Wanted: the push button that locks a prosthetic wrist against turning. Pressed, it frees the wrist; released, it must hold without play, even after some wear.

Datum: the wrist's axis is X, the button points to +Z.

- A disc of 27 mm diameter turns on X between x = -9.5 and -3.1. Its rim has notches every 30°, 2.6 mm deep, 2.3 mm wide at the bottom and opening outward at 8° per flank.
- The fixed housing has a pocket from x = -10 to -3, rounded to a 16.7 mm radius above and below and reaching from z = -19.4 to 19.7, for 3 mm of travel toward -Z. Low down, its side walls widen downward at 8° per side, about 31 mm apart at z = -10.
- Two coil springs, 4 mm across, stand at y = ±19.5 from z = -6 to 6 and push toward +Z with about 2 N each. Above them there is room to z = 9.3 and out to y = ±22.
- The button's way is 10.6 mm wide; the outer skin is at z = 25.
- Turning load: 0.7 N m.
- 40 a year.

The slider is two equal plates, side by side on the same springs, one of them turned over. Each is button, frame and tooth in one flat piece, laser-cut from 3 mm aluminium sheet (5052-H32) and deburred. Together they leave 1 mm in the pocket. 40 sliders a year take 80 plates.

A ring surrounds the disc, its opening stretched by 3 mm so that it can move down. The tooth sits at the bottom and points inward, so the springs draw it into the notch and a push takes it out. It reaches 1.6 mm into the notch, which leaves it 1 mm to rise, and the 2.3 mm stroke takes it 0.7 mm clear of the disc.

Tooth and lower flanks both taper at 8°. The springs wedge the slider against disc and housing at once, to remove the play, and the angle is shallow enough for friction to hold it. A slider in one piece would miss this: its tooth and lower flanks share one rise, so whichever seats first leaves the other loose, and a flank made 0.1 mm too small asks for 0.7 mm of rise where flanks of nominal size leave 0.3 mm. Filing can't cure it: a tooth that fits one notch is loose or too thick in the next, and tooth and flanks won't wear alike. So one plate bears only with the -Y flank of its tooth and its +Y lower flank, the other the opposite way round; the flanks that don't bear are cut back by 0.5 mm. Each plate is then a single wedge between disc and housing and rises by itself until it is tight, one against each direction of turning, in any notch and as it wears. The bearing flanks have 0.1 mm more than nominal, so the plates stand 0.7 mm lower than they otherwise would; the 1 mm they can then rise closes 0.28 mm of error and wear (2 × 1 × tan 8°).

One tooth takes the turning load alone, 1.6 mm deep in the notch: at 12.7 mm radius, 0.7 N m puts 55 N on it. A plate that has slid to the pocket's end at x = -10 meets the disc with only 2.5 mm of its thickness, so there can be about 14 MPa on the flank, which the disc's nylon still bears.

Side arms reach over the springs at z = 5.3, which presses them 0.7 mm shorter. Each spring has to push both plates; its slim end tilts to follow them when one stands higher. But the pocket is 7 mm deep along X, so a 4 mm spring could slip under one plate and leave the other without a push. The housing's designer is therefore asked for two ribs beside each spring's foot, 1 mm high, from x = -10 to -8.7 and from -4.3 to -3, which keep it midway.

The 10 mm wide button ends at z = 28.3, so it still stands 1 mm proud when pressed.

CAD program (OpenSCAD, mm):

```openscad
// Lock slider: one of its two equal plates. The other is turned over about the upright line at x = -6.5, y = 0.

$fn = 192;

GAP = 0.3;
DISC_R = 13.5;
NOTCH_W = 2.4;
NOTCH_DEEP = 2.3;
PUSH = 3;
WEDGE = 8;
WEDGE_Y = 15.5;
WEDGE_Z = [-14, -10];
LOCK_SPRING_L = 12;
LOCK_SPRING_Y = 19.5;
SLIDER_X = [-9.5, -6.5];
SLIDER_R = 16.4;
SLIDER_W = 10;
SLIDER_TOP = 29;
BEAR = 0.1;      // added to the flanks that bear
CUT_BACK = 0.5;  // taken off the others
DROP = BEAR / tan(WEDGE);  // the plate stands so much lower for what is added

// The sketches below are of (y, z).

module panel(x0, x1, y0, y1, r) {
    translate([x0 + r, y0 + r])
        offset(r = r)
            square([x1 - x0 - 2 * r, y1 - y0 - 2 * r]);
}

// A circle swept upward by the push.
module pushed(r) {
    hull() {
        circle(r);
        translate([0, PUSH]) circle(r);
    }
}

// A sketch of (y, z) that is 2 half wide at top and widens downward.
module wedge(half, top, bottom) {
    low = half + (top - bottom) * tan(WEDGE);
    polygon([[-low, bottom], [low, bottom], [half, top], [-half, top]]);
}

// A wedge that bears only with its flank toward +Y (side 1) or -Y (side -1).
module one_sided(side, half, top, bottom) {
    translate([side * (BEAR + CUT_BACK) / 2, 0])
        wedge(half + (BEAR - CUT_BACK) / 2, top, bottom);
}

module slider() {
    difference() {
        union() {
            pushed(SLIDER_R);
            translate([-LOCK_SPRING_Y - 2.2, LOCK_SPRING_L / 2])
                square([2 * (LOCK_SPRING_Y + 2.2), 3]);
            one_sided(1, WEDGE_Y, WEDGE_Z[1], WEDGE_Z[0]);  // bears on the housing
            panel(-SLIDER_W / 2, SLIDER_W / 2, 10, SLIDER_TOP, 2);
        }
        pushed(DISC_R + GAP);
    }
    one_sided(-1, NOTCH_W / 2, NOTCH_DEEP - DISC_R, -DISC_R - 1);  // bears on the disc
}

translate([SLIDER_X[0], 0, -DROP])
    rotate([90, 0, 90])
        linear_extrude(SLIDER_X[1] - SLIDER_X[0])
            slider();
```
